We need the plain arm of a four-rotor drone, 60 a year (the fourth arm carries extra equipment and is a separate item). It joins a hinge knuckle to the motor pod and hides the motor's three 3 mm leads.

Distances are from the hinge's pivot. The knuckle has a shoulder at 18 mm and a plug to 52 mm, which will be cut to suit your bore with 0.25 mm of glue a side; it has M3 threads in its underside at 26 and 44 mm. The pod's collar starts at 273 mm and takes a section 20 mm square; its inner room begins at 304 mm. A 4 mm peg in the collar's floor, at 290 mm, sets the length.

Loads: 60 N upward at the foot, 417 mm out. Separately, 40 N sideways at the same foot, 340 mm below the arm. Every gram counts. Rain, -20 to +50 °C.

The arm sees bending and twist, so a closed section is right, and a square one cannot turn in its collar. Thin-walled 6063-T6 tube, 20 x 20 x 0.8 mm, needs only sawing, drilling in a jig and paint, with the glued ends masked.

Bending is worst where the plug ends: 60 N x 365 mm / 373 mm³ = 59 MPa. The sideways load bends it with 39 MPa and twists it with 13.6 N m, or 23 MPa shear. All are well below yield, and the tube weighs 47 g.

It runs from 18 to 306 mm. That puts 34 mm over the plug and about 31 mm in the collar for glue, and leaves 2 mm standing in the pod's room. All three holes are in the underside: two of 3.4 mm for the plug's screws and one of 4.2 mm for the peg. The top and side walls stay whole.

The model, in build123d:

```python
"""Arm tube."""

from build123d import *

ARM_LENGTH = 335  # pivot to rotor axis
CLEAR_M3 = 3.4
TUBE_SCREWS = (26, 44)
TUBE, TUBE_WALL, TUBE_CORNER = 20, 0.8, 0.8
TUBE_START, TUBE_END = 18, ARM_LENGTH - 29
PEG_U, PEG_D = -45, 4  # from the rotor axis
RECEIVER_U = 76
RECEIVER_CABLE_U = -14.5
RECEIVER_CABLE_HOLE = 8


def tube_holes(receiver):
    """Place along the arm, wall (1 top, -1 bottom) and diameter."""
    holes = [(u, -1, CLEAR_M3) for u in TUBE_SCREWS] + [(ARM_LENGTH + PEG_U, -1, PEG_D + 0.2)]
    return holes + receiver * [(RECEIVER_U + RECEIVER_CABLE_U, 1, RECEIVER_CABLE_HOLE)]


receiver = False

with BuildPart() as tube:
    with BuildSketch(Plane.YZ.offset(TUBE_START)):
        RectangleRounded(TUBE, TUBE, TUBE_CORNER)
        Rectangle(TUBE - 2 * TUBE_WALL, TUBE - 2 * TUBE_WALL, mode=Mode.SUBTRACT)
    extrude(amount=TUBE_END - TUBE_START)
    for u, wall, d in tube_holes(receiver):
        with Locations((u, 0, wall * TUBE / 2)):
            Cylinder(d / 2, 4 * TUBE_WALL, mode=Mode.SUBTRACT)

result = tube.part
```
